For a child's walking exoskeleton, a soft piece is wanted that wraps the back of the shoe and carries the ankle strap.

- Shoe: heel outline R38 over the lowest 13 mm, its sides opening forward by 3.6° each. Above that it draws in, and at the rim it is R32 at the heel and R29 in front, with 30 mm between the centres. It is 76 mm high, and its sole is the datum.
- Ankle strap: 30 mm wide, its middle 81 mm above the datum, sewn on at one side, wrapped round the front of the ankle and closed by hook-and-loop on the cup's other side.
- The ankle bends 20° each way, and the child's skin or sock touches the upper edge.
- Load: the strap keeps the heel down in the shoe during swing. The child's weight does not pass through it.
- It is bonded to the shoe.
- Quantity: 80 a year.

The strap lies from 66 to 96 mm above the sole, mostly over the shoe's 76 mm rim. Something has to continue the shoe upward and still give way when the ankle bends, so I choose a padded fabric, a spacer knit 5 mm thick.

The cup is 98 mm high, which leaves 2 mm above the strap and stands 22 mm over the shoe. It follows the heel's outline at the sole through 173° at R38, then runs 46 mm forward along each side. This gives the strap a flat place to be sewn and leaves the front open for the foot. On the other side the strap's hook end would have nothing to close on, so a patch of loop tape, 35 × 30 mm, is sewn on there at the strap's height, with its upper front corner cut to the cup's.

It is one strip, about 214 mm long along its middle at the sole, cut flat and shaped over a former. There is no seam behind the heel to rub. The four corners are rounded to R14, so they have no points to peel or press. The cut edge itself would bare the knit's stiff spacer yarns to the child's skin, so the upper and front edges are bound with soft tape. The strap and the loop patch are sewn on over it.

The cup draws in with the shoe. An upright one would touch only the lowest 13 mm, and at the rim it would be 6 mm clear behind the heel and about 14 mm clear at its front ends. So the former has the shoe's shape, and goes straight up from the rim with R32 at the heel. The strip is cut about 18 mm shorter there than at the sole, so that its front edges stay upright, seen from the side. The cup is bonded to the shoe up to the rim.

The ankle strap has to follow. Its designer is asked to bring its ends in to 31 mm from the shoe's middle at the cup's front edges, 15 mm less on each side than an upright cup would need.

The model, in build123d:

```python
"""Heel cup.

The origin is halfway up the cup, straight over one front end of its inner face at the sole. X runs back along the side at the sole, Y down, with the shoe's sole at Y = 49, and Z in toward the foot.
Only the "heel_cup" entry of BANDS is this part, and make_heel_cup draws it in with the shoe; the other entries, band() and the sizes and notes that go with them, belong to the exoskeleton's other straps, pads and cuffs.
"""

import math
from build123d import *

HIP_HALF = 172
LEFT, RIGHT = 1, -1
CLEAR = {3: 3.4, 4: 4.5, 5: 5.5, 6: 6.6}
THIGH_LOCKS = (160, 180)
CUFF_WASHER = (4.3, 9, 1)
CUFF_SCREWS, LOW_CUFF_SCREWS = [[(x, y) for x in rows for y in (-9, 9)] for rows in ((-18, 18), (-54,))]  # on a thigh under 330 the cuff sits a row lower, and clears the pelvic flap
THIGH_CUFF_X = 133
KEY_HOLE = 7
HEEL_Y, HEEL_R, BALL_Y, BALL_R = 20, 38, -106, 46
PELVIC_T = 8
SHELL_POSTS = [(x, z) for x in (-40, 40) for z in (336, 506)]
WEBBING_T, SHELL_T, CUFF_T, LINER_T, PAD_T, FACING_T, BINDING = 1.5, 2.5, 3, 5, 10, 1.5, 4
STITCH = (1, 0.25)  # width and depth of the groove that a seam draws
CUFF_BACK, CUFF_BAR, CUFF_SLOT = 34, 5, 4  # the strap is sewn round a bar at the cuff's rear edge
THIGH_CUFF, THIGH_CUFF_H, THIGH_STRAP_W = [("run", CUFF_BACK + 14), ("bend", 80, 50), ("run", 58)], (108, 90), 38
SHIN_CUFF, SHIN_CUFF_H, SHIN_STRAP_W = [("run", CUFF_BACK + 14), ("bend", 58, 30), ("run", 38), ("bend", 112, 41), ("run", 24)], (92, 92), 25
BUCKLE_AT = 18
BUCKLE_BASE = 1.5
BUCKLE_SCREWS = [(5, -16), (5, 16)]
LOOP_R = 2
BELT_TAIL = 30
CHEST_TAIL = 24
SIDE_TAIL = 72
SEWN_TAIL = 7
FLAP = [("run", 76), ("bend", 80, 78), ("run", 68)]
FLAP_BACK = 70
FLAP_H = (62, 76)
FLAP_SCREWS, RATCHET_AT, RATCHET_BASE, PELVIC_STRAP_W, PELVIC_TAIL = (24, 70), 24, 6, 20, 66
SEAT_H = 56
SEAT_FLAT = 66
SEAT_SCREW_X = 24
SEAT_WING = [("bend", 75, 76), ("run", 34)]
BELT_W = 50
BELT_PAD_H = 72
BELT_FLAT = 62
BELT_SCREW_X = 22
BELT_CORNER, BELT_DIAGONAL, BELT_TIP_R, BELT_BAR = 74, 44, 40, 22
BELLY_PAD, SIDE_DROP, SIDE_TURN_R, SIDE_BEND_R, SIDE_SLANT, SIDE_SEAM, LOCK_BAR = (92, 78), 30, 18, 12, 14, 20, 6
BACK_PAD, LUMBAR_PAD = (254, 560, 184), (84, 170, 150)  # foot, top, width
SHOULDER_X, SHOULDER_ROOT, SHOULDER_W, SHOULDER_TIP_W, SHOULDER_T, SHOULDER_WEB_W = 56, 350, 66, 42, 8, 25
SHOULDER_RISE, SHOULDER_R, SHOULDER_SPLAY, SHOULDER_LEAN = 59, 55, 32, 12
SHOULDER_CHEST, SHOULDER_FLARE, SHOULDER_TIP = 104, 12, 22
SHOULDER_SCREWS, SHOULDER_DROPS, STRAP_WASHER = (26, 48), (0, 56, 100), (5.3, 15, 1.2)  # the straps' roots have three heights
CHEST_AT, CHEST_W, CHEST_BAR = 14, 20, 15
HEEL_CUP_H = 98
HEEL_CUP_SIDE = 46
HEEL_CUP_T = 5
ANKLE_STRAP_W = 30
ANKLE_STRAP_R = 36
INSTEP = (43, 32, 20)
INSTEP_W = 54
SHOE_ROWS = [(0, 0, 0, 0), (13, 0, 0, 0), (25, 4, 1.5, 0.5), (35, 15, 5, 1), (44, 42, 10, 1.5), (54, 76, 14, 2.5), (65, 102, 16, 4), (76, 113, 17, 6)]  # height; drawn in at toe, ball and heel


def sin(degrees):
    return math.sin(math.radians(degrees))


def cos(degrees):
    return math.cos(math.radians(degrees))


def hull(x0, r0, x1, r1):
    """Two circles on the X axis and their tangents."""
    s = (r0 - r1) / (x1 - x0)
    c = math.sqrt(1 - s * s)
    a, b = (x0 + r0 * s, r0 * c), (x1 + r1 * s, r1 * c)
    with BuildSketch() as sketch:
        with BuildLine():
            ThreePointArc(a, (x0 - r0, 0), (a[0], -a[1]))
            Line((a[0], -a[1]), (b[0], -b[1]))
            ThreePointArc((b[0], -b[1]), (x1 + r1, 0), b)
            Line(b, a)
        make_face()
    return sketch.sketch


def pad(x0, x1, y0, y1, radius=0):
    with BuildSketch() as sketch:
        with Locations(((x0 + x1) / 2, (y0 + y1) / 2)):
            RectangleRounded(abs(x1 - x0), abs(y1 - y0), radius) if radius else Rectangle(abs(x1 - x0), abs(y1 - y0))
    return sketch.sketch


def shape(*corners):
    """A polygon through (x, y) or (x, y, corner radius)."""
    area = sum(a[0] * b[1] - b[0] * a[1] for a, b in zip(corners, corners[1:] + corners[:1]))
    with BuildSketch() as sketch:
        Polygon(*[c[:2] for c in corners[:: 1 if area > 0 else -1]], align=None)
        for corner in corners:
            if len(corner) > 2 and corner[2]:
                fillet(sketch.vertices().sort_by_distance(corner[:2])[0], corner[2])
    return sketch.sketch


def symmetric(*corners):
    """A polygon whose other half is mirrored in the X axis."""
    return shape(*corners, *[(c[0], -c[1], *c[2:]) for c in corners[::-1]])


def discs(points, d):
    with BuildSketch() as sketch:
        with Locations(*points):
            Circle(d / 2)
    return sketch.sketch


def boss(sketch, z0, z1, on=Location(), mode=Mode.ADD):
    """Extrudes a sketch between two heights of a frame."""
    return extrude(on * Pos(0, 0, z0) * sketch, z1 - z0, dir=Plane(on).z_dir, mode=mode)


def pocket(sketch, z0, z1, on=Location()):
    return boss(sketch, z0, z1, on, Mode.SUBTRACT)


def frames(path, start=Location()):
    """The frame at the start of each step of a path, and at its end."""
    found = [start]
    for kind, size, *more in path:
        if kind == "run":
            move = Pos(size, 0, 0)
        elif kind == "bend":
            radius = math.copysign(more[0], size)
            move = Pos(0, 0, radius) * Rot(0, -size, 0) * Pos(0, 0, -radius)
        else:
            radius = math.copysign(more[0], size)
            move = Pos(0, radius, 0) * Rot(0, 0, size) * Pos(0, -radius, 0)
        found.append(found[-1] * move)
    return found


def band_steps(path, width, tips=(0, 0), **_):
    """Each step of a band with its width, and the outline of its straight runs."""
    for k, (kind, size, *more) in enumerate(path):
        end = more[0] if kind == "run" and more else width
        corners = (0, width / 2, tips[0] * (k == 0)), (size, end / 2, tips[1] * (k == len(path) - 1))
        yield kind, size, more, width, symmetric(*corners) if kind == "run" else None
        width = end


def band_hole(x, y, d, length=0):
    """A round hole, or with a length a slot across the band."""
    return pad(x - d / 2, x + d / 2, y - length / 2, y + length / 2, d / 4) if length else discs([(x, y)], d)


def band(path, width, thickness, lift=0, tips=(0, 0), holes=(), seams=()):
    """A strap, pad or cuff of even thickness that follows a path, its underside lifted off it. holes: (step, x, y, diameter[, length]); seams across it: (step, x)."""
    places = frames(path)
    with BuildPart() as part:
        for (kind, size, more, wide, outline), on in zip(band_steps(path, width, tips), places):
            section, way = on * Plane.YZ.location * pad(-wide / 2, wide / 2, lift, lift + thickness), math.copysign(1, size)
            if kind == "run":
                boss(outline, lift, lift + thickness, on)
            elif kind == "bend":
                revolve(section, Axis((0, 0, way * more[0]), (0, -way, 0)).located(on), abs(size))
            else:
                revolve(section, Axis((0, way * more[0], 0), (0, 0, way)).located(on), abs(size))
        for step, *hole in holes:
            pocket(band_hole(*hole), lift, lift + thickness, places[step])
        for step, x in seams:
            pocket(pad(x, x + STITCH[0], -width / 2, width / 2), lift, lift + STITCH[1], places[step])
    return part.part


SHOULDER_HOLES = [(s * SHOULDER_X, SHOULDER_ROOT + x) for s in (-1, 1) for x in SHOULDER_SCREWS]
ANCHOR_HOLES = [(x, z - drop) for drop in SHOULDER_DROPS for x, z in SHOULDER_HOLES]


def lengthened(path, first=0, last=0):
    """The same path with longer end runs."""
    path = [list(step) for step in path]
    path[0][1] += first
    path[-1][1] += last
    return [tuple(step) for step in path]


def narrowed(path, width):
    return [*path[:-1], (*path[-1][:2], width)]


def girth(cuff, extra, corners, behind, tail):
    """A strap's path from its buckle on the cuff, round the leg, through the slot at the cuff's rear edge and back onto itself."""
    (far, near), loop = corners, CUFF_T / 2 + 0.1
    used = [("run", cuff[2][1] - BUCKLE_AT), *[(*step[:2], step[2] + BUCKLE_BASE) if step[0] == "bend" else step for step in cuff[3:]]]
    used = lengthened(used, last=BINDING + 1) + [("bend", 180 - sum(s[1] for s in cuff if s[0] == "bend"), extra)]
    x, _, inward = frames(used, frames(cuff)[2] * Pos(BUCKLE_AT, 0, -BUCKLE_BASE))[-1].position
    back = CUFF_BACK - behind
    return used + [("run", x - back - far), ("bend", 90, far), ("run", inward + 0.1 - far - near), ("bend", 90, near), ("run", CUFF_BAR - back - near), ("bend", 180, loop), ("run", tail)]


BANDS = {}
CUFF_HOLES = [(CUFF_BACK + y, x) for x, y in CUFF_SCREWS]
LINER_START = CUFF_BAR + CUFF_SLOT + 1
for name, path, height, strap, loop, keys, buckle_holes in (
    ("thigh", THIGH_CUFF, THIGH_CUFF_H, THIGH_STRAP_W, (28, (56, 48), 83, 21), THIGH_LOCKS, [(2, *p, 3) for p in BUCKLE_SCREWS]),
    ("shin", SHIN_CUFF, SHIN_CUFF_H, SHIN_STRAP_W, (40, (42, 28), 61, 15), (), [(2, BUCKLE_AT - 10, 0, CLEAR[4])]),
):
    key_holes = [(CUFF_BACK, s * (x - THIGH_CUFF_X)) for x in keys for s in (-1, 1)]  # the key reaches the thigh's lock screws through these
    shell_holes = [(0, *p, CLEAR[4]) for p in CUFF_HOLES] + [(0, *p, KEY_HOLE) for p in key_holes] + [(0, CUFF_BAR + CUFF_SLOT / 2, 0, CUFF_SLOT, strap + 2)] + buckle_holes
    liner_holes = [(0, x - LINER_START, y, d) for holes, d in ((CUFF_HOLES, CUFF_WASHER[1] + 1), (key_holes, 9)) for x, y in holes] + [(*hole[:3], 9) for hole in buckle_holes]
    BANDS[f"{name}_cuff"] = dict(path=narrowed(path, height[1]), width=height[0], thickness=CUFF_T, tips=(12, 20), holes=shell_holes)
    BANDS[f"{name}_liner"] = dict(path=narrowed(lengthened(path, -LINER_START, BINDING), height[1] + 2 * BINDING), width=height[0] + 2 * BINDING, thickness=LINER_T, lift=CUFF_T, tips=(14, 24), holes=liner_holes)
    BANDS[f"{name}_strap"] = dict(path=girth(path, *loop), width=strap, thickness=WEBBING_T, lift=-WEBBING_T, seams=[(2, 2), (2, 6)] * (name == "thigh"))
flap_end = frames(FLAP, Pos(-FLAP_BACK, 0, PELVIC_T - HIP_HALF))[-1].position
strap_turn, strap_lead = 90 - FLAP[1][1], FLAP[2][1] - RATCHET_AT + BINDING + 1
strap_gap = -2 * (flap_end.Z + (BINDING + 1) * cos(strap_turn) + 40 * sin(strap_turn))
seat_path = [*SEAT_WING[::-1], ("run", 2 * SEAT_FLAT), *SEAT_WING]
SHOULDER_TUCK = math.degrees(math.atan2(sin(SHOULDER_LEAN), cos(SHOULDER_LEAN) * cos(SHOULDER_FLARE)))  # brings the tip upright
over_shoulder = lambda side: [("run", SHOULDER_RISE), ("bend", 90, SHOULDER_R), ("turn", -side * SHOULDER_SPLAY, SHOULDER_R), ("bend", 90 - SHOULDER_LEAN, SHOULDER_R + 8), ("run", SHOULDER_CHEST)]
shoulder_path = lambda grow, side: [*over_shoulder(side), ("turn", -side * SHOULDER_FLARE, SHOULDER_R), ("run", SHOULDER_T + 2, SHOULDER_W - 8 + grow), ("bend", SHOULDER_TUCK, 30), ("run", SHOULDER_TIP, SHOULDER_TIP_W + grow)]
adjuster = lambda tail: [("bend", -210, LOOP_R), ("run", 6.2), ("bend", 30, 2 * LOOP_R), ("run", tail)]  # round a bar, and back to lie on the strap's outside
webbing_path = lambda side: [*lengthened([step[: 2 if step[0] == "run" else 3] for step in shoulder_path(0, side)], last=-LOCK_BAR), *adjuster(SEWN_TAIL)]
shoulder_root = lambda side: Pos(side * SHOULDER_X, SHOULDER_ROOT, PAD_T + FACING_T) * Rot(0, 0, 90)
shoulder = frames(shoulder_path(0, LEFT), shoulder_root(LEFT))
tip = Plane(shoulder[-1] * Pos(0, 0, WEBBING_T + FACING_T))
belt_yaw = math.degrees(math.asin(-tip.z_dir.X))
belt_corner = frames([("run", BELT_FLAT), ("bend", 90, BELT_CORNER), ("bend", 90 - belt_yaw, BELT_CORNER)])[-1].position
belt_side = [("bend", 90, BELT_CORNER), ("run", (tip.origin - belt_corner).dot(tip.z_dir) / tip.z_dir.Z), ("bend", 90 - belt_yaw, BELT_CORNER), ("run", BELT_DIAGONAL)]
belt_path = [*belt_side[::-1], ("run", 2 * BELT_FLAT), *belt_side]
BELT_FRONT = frames([("run", BELT_FLAT), *belt_side, ("bend", belt_yaw, BELT_TIP_R)])[-1].position
belt_end = [("bend", belt_yaw, BELT_TIP_R), ("run", BELT_FRONT.X - BELT_BAR), *adjuster(BELT_TAIL)]


def side_strap(side):
    """From its loose tail through the ladder lock, down, and back along the belt, where it is sewn on."""
    way_back = [("run", SIDE_DROP), ("turn", -side * (90 - math.degrees(math.acos(-tip.x_dir.Y))), SIDE_TURN_R), ("bend", 90 - belt_yaw + SIDE_SLANT, SIDE_BEND_R)]
    onto_belt = [("bend", -SIDE_SLANT, SIDE_BEND_R), ("run", SIDE_SEAM)]
    start = frames(shoulder_path(0, side), shoulder_root(side))[-1] * Pos(LOCK_BAR, 0)
    gap = abs(frames(way_back + onto_belt, start)[-1].position.X) - BELT_FLAT - BELT_CORNER - WEBBING_T
    return [*adjuster(SIDE_TAIL)[::-1], *way_back, ("run", gap / sin(SIDE_SLANT)), *onto_belt]


web = Plane(shoulder[4] * Pos(CHEST_AT, 0, -WEBBING_T))
chest_bend = math.degrees(math.asin(-web.z_dir.X))
CHEST_END = Plane(web.origin, Vector(1, 0, 0) - web.z_dir * web.z_dir.X, web.z_dir).location
CHEST_SIDE = [("bend", chest_bend, 30), ("run", SHOULDER_W / 2 + SHOULDER_WEB_W / 2)]
chest_corner = CHEST_END * Pos(SHOULDER_WEB_W / 2, 0) * frames(CHEST_SIDE)[-1].inverse()
flank = math.degrees(math.asin((BALL_R - HEEL_R) / (HEEL_Y - BALL_Y)))
arch = lambda half, radius, leg: [("run", leg), ("bend", 90, radius), ("run", 2 * (half - radius)), ("bend", 90, radius), ("run", leg)]
cup_mouth = HEEL_R * cos(flank) + HEEL_CUP_SIDE * sin(flank)
back_holes = lambda foot, key: [(0, z - foot, x, STRAP_WASHER[1] + 0.5) for x, z in ANCHOR_HOLES] + [(0, z - foot, x, key) for x, z in SHELL_POSTS]
anchor_holes = lambda d: [(0, x, 0, d) for x in SHOULDER_SCREWS]
BANDS |= {
    "pelvic_flap": dict(path=narrowed(FLAP, FLAP_H[1]), width=FLAP_H[0], thickness=SHELL_T, tips=(12, 32), holes=[(0, x, 0, CLEAR[4]) for x in FLAP_SCREWS] + [(2, RATCHET_AT - 10, 0, CLEAR[4])]),
    "pelvic_pad": dict(path=narrowed(lengthened(FLAP, BINDING, BINDING), FLAP_H[1] + 2 * BINDING), width=FLAP_H[0] + 2 * BINDING, thickness=PAD_T, lift=SHELL_T, tips=(14, 35), holes=[(0, x + BINDING, 0, 10) for x in FLAP_SCREWS] + [(2, RATCHET_AT - 10, 0, 10)]),
    "pelvic_strap": dict(path=[("run", strap_lead), ("bend", strap_turn, 40), ("run", strap_gap), ("bend", strap_turn, 40), ("run", strap_lead + RATCHET_AT + PELVIC_TAIL)], width=PELVIC_STRAP_W, thickness=2, lift=-RATCHET_BASE - 2, tips=(0, 4)),
    "seat_band": dict(path=seat_path, width=SEAT_H, thickness=SHELL_T, tips=(24, 24), holes=[(2, seat_path[2][1] / 2 + s * SEAT_SCREW_X, 0, CLEAR[4]) for s in (-1, 1)]),
    "seat_pad": dict(path=lengthened(seat_path, BINDING, BINDING), width=SEAT_H + 2 * BINDING, thickness=PAD_T, lift=SHELL_T, tips=(28, 28), holes=[(2, seat_path[2][1] / 2 + s * SEAT_SCREW_X, 0, 10) for s in (-1, 1)]),
    "belly_belt": dict(path=[*belt_end[::-1], *belt_path, *belt_end], width=BELT_W, thickness=WEBBING_T, holes=[(len(belt_end) + 4, BELT_FLAT + s * BELT_SCREW_X, 0, CLEAR[5]) for s in (-1, 1)]),
    "belt_pad": dict(path=belt_path, width=BELT_PAD_H, thickness=PAD_T, lift=WEBBING_T, tips=(24, 24), holes=[(4, BELT_FLAT + s * BELT_SCREW_X, 0, STRAP_WASHER[1] + 2) for s in (-1, 1)]),
    "belly_pad": dict(path=[("run", BELLY_PAD[0])], width=BELLY_PAD[1], thickness=SHOULDER_T, lift=WEBBING_T, tips=(16, 16)),
    "back_pad": dict(path=[("run", BACK_PAD[1] - BACK_PAD[0], BACK_PAD[2] - 8)], width=BACK_PAD[2], thickness=PAD_T, tips=(20, 44), holes=back_holes(BACK_PAD[0], 11)),
    "back_facing": dict(path=[("run", BACK_PAD[1] - BACK_PAD[0] - 2 * BINDING, BACK_PAD[2] - 8 - 2 * BINDING)], width=BACK_PAD[2] - 2 * BINDING, thickness=FACING_T, lift=PAD_T, tips=(16, 40), holes=back_holes(BACK_PAD[0] + BINDING, 6)),
    "lumbar_pad": dict(path=[("run", LUMBAR_PAD[1] - LUMBAR_PAD[0])], width=LUMBAR_PAD[2], thickness=PAD_T, tips=(20, 20)),
    "chest_strap": dict(path=[*adjuster(CHEST_TAIL)[::-1], ("run", chest_corner.position.X - CHEST_BAR), *CHEST_SIDE], width=CHEST_W, thickness=WEBBING_T),
    "heel_cup": dict(path=[("run", HEEL_CUP_SIDE), ("bend", 180 - 2 * flank, HEEL_R), ("run", HEEL_CUP_SIDE)], width=HEEL_CUP_H, thickness=HEEL_CUP_T, lift=-HEEL_CUP_T, tips=(14, 14)),
    "ankle_strap": dict(path=[("run", 26), ("bend", 90 + flank, ANKLE_STRAP_R), ("run", 2 * (cup_mouth + (HEEL_CUP_T - ANKLE_STRAP_R) * cos(flank))), ("bend", 90 + flank, ANKLE_STRAP_R), ("run", 26)], width=ANKLE_STRAP_W, thickness=3, lift=-3, tips=(4, 4)),
    "instep_pad": dict(path=arch(*INSTEP), width=INSTEP_W, thickness=LINER_T, lift=-LINER_T, tips=(12, 12)),
    "instep_strap": dict(path=arch(*INSTEP), width=SHIN_STRAP_W, thickness=WEBBING_T, lift=-LINER_T - WEBBING_T, tips=(3, 3)),
}
for name, side in (("left", LEFT), ("right", RIGHT)):
    BANDS[f"{name}_shoulder_webbing"] = dict(path=webbing_path(side), width=SHOULDER_WEB_W, thickness=WEBBING_T, holes=anchor_holes(CLEAR[5]), seams=[(4, SHOULDER_CHEST - x) for x in (24, 28)])
    BANDS[f"{name}_side_strap"] = dict(path=side_strap(side), width=SHOULDER_WEB_W, thickness=WEBBING_T, tips=(3, 0))
    BANDS[f"{name}_shoulder_pad"] = dict(path=shoulder_path(0, side), width=SHOULDER_W, thickness=SHOULDER_T, lift=WEBBING_T + FACING_T, tips=(10, 8), holes=anchor_holes(STRAP_WASHER[1] + 1))
    BANDS[f"{name}_shoulder_facing"] = dict(path=shoulder_path(-2 * BINDING, side), width=SHOULDER_W - 2 * BINDING, thickness=FACING_T, lift=WEBBING_T, tips=(8, 6), holes=anchor_holes(STRAP_WASHER[1] + 1))

def shoe_form(grow=0):
    """The shoe, or with grow the cup's outside, carried straight up from the rim. X runs back from the middle of the heel, Z up from the sole."""
    with BuildPart() as part:
        loft([Pos(0, 0, z) * hull(BALL_Y + toe - ball - HEEL_Y, BALL_R - ball + grow, 0, HEEL_R - heel + grow) for z, toe, ball, heel in SHOE_ROWS])
        boss(part.faces().sort_by(Axis.Z)[-1], 0, HEEL_CUP_H - SHOE_ROWS[-1][0])
    return part.part


def make_heel_cup():
    """The soft binding of its upper and front edges and the loop patch for the strap are left out."""
    front, corner = HEEL_R * sin(flank) - HEEL_CUP_SIDE * cos(flank), BANDS["heel_cup"]["tips"][0]
    with BuildPart() as part:
        add(shoe_form(HEEL_CUP_T))
        add(shoe_form(), mode=Mode.SUBTRACT)
        boss(shape((front, 0, corner), (2 * HEEL_R, 0), (2 * HEEL_R, HEEL_CUP_H), (front, HEEL_CUP_H, corner)), -2 * HEEL_R, 2 * HEEL_R, Plane.XZ.location, Mode.INTERSECT)
    return Pos(HEEL_CUP_SIDE, HEEL_CUP_H / 2, HEEL_R) * Rot(0, flank, 0) * Rot(90, 0, 0) * part.part


result = make_heel_cup()
```
